A conveyor's drive chain runs behind a 3 mm steel plate. The plate has an opening 124 mm wide and 114 high, through which a technician links, gauges and oils the chain. In operation it must be shut, so that no finger reaches the chain, and only a tool may open it.

From the opening's centre, four M4 threads lie flush in the plate at ±77 mm across and ±47 mm in height. The plate is flat to ±97 mm across. Adjusting screws below and the conveyor's rail above leave ±73 mm in height. The chain doesn't touch the cover, and its sprocket lies 15 mm behind the plate's front; someone may lean or kick against the cover. 120 a year.

The opening is flat and the threads are given, so the cover is a plain laser-cut plate in 2 mm S235 with no bends. That is stiff enough over a 124 mm opening to take a kick without reaching the chain.

At 176 × 138 mm it overlaps the opening by 26 mm at the sides, where the screws are, and by 12 mm above and below. It stays 4 mm clear of the adjusting screws' space, so the chain can be tensioned with the cover on.

Four 4.5 mm holes take M4 screws, which need a key, as a fixed guard should. Its screws must also stay with it when it comes off, and plain holes alone let them drop out each time the chain is oiled. So a nylon retaining washer, 1 mm thick, is pushed onto each screw behind the cover, and grips its thread. No finger passes the 1 mm gap that this leaves. The corners are rounded to 6 mm because people pass on this side. A coating protects it from rust.

The part in CadQuery (millimetres):

```python
"""Chain lid. y is up, and the opening's centre lies at y = -73; the face at z = 2 lies toward the plate."""

import cadquery as cq

CLEAR = {2.5: 2.9, 3: 3.4, 4: 4.5, 5: 5.5, 6: 6.6, 8: 9, 10: 11, 12: 13.5, 16: 16.5}
SHEET = 2
CONV_Z = 545
CHAIN_LID = (176, 138)
CHAIN_LID_Z = 472
CHAIN_LID_SCREWS = (154, 94)


result = (
    cq.Workplane("XY", origin=(0, CHAIN_LID_Z - CONV_Z, 0))
    .rect(*CHAIN_LID)
    .extrude(SHEET)
    .edges("|Z")
    .fillet(6)
    .faces(">Z")
    .workplane(origin=(0, CHAIN_LID_Z - CONV_Z, SHEET))
    .rarray(*CHAIN_LID_SCREWS, 2, 2)
    .hole(CLEAR[4])  # a nylon retaining washer, 1 thick, keeps each screw in its hole from behind
)
```
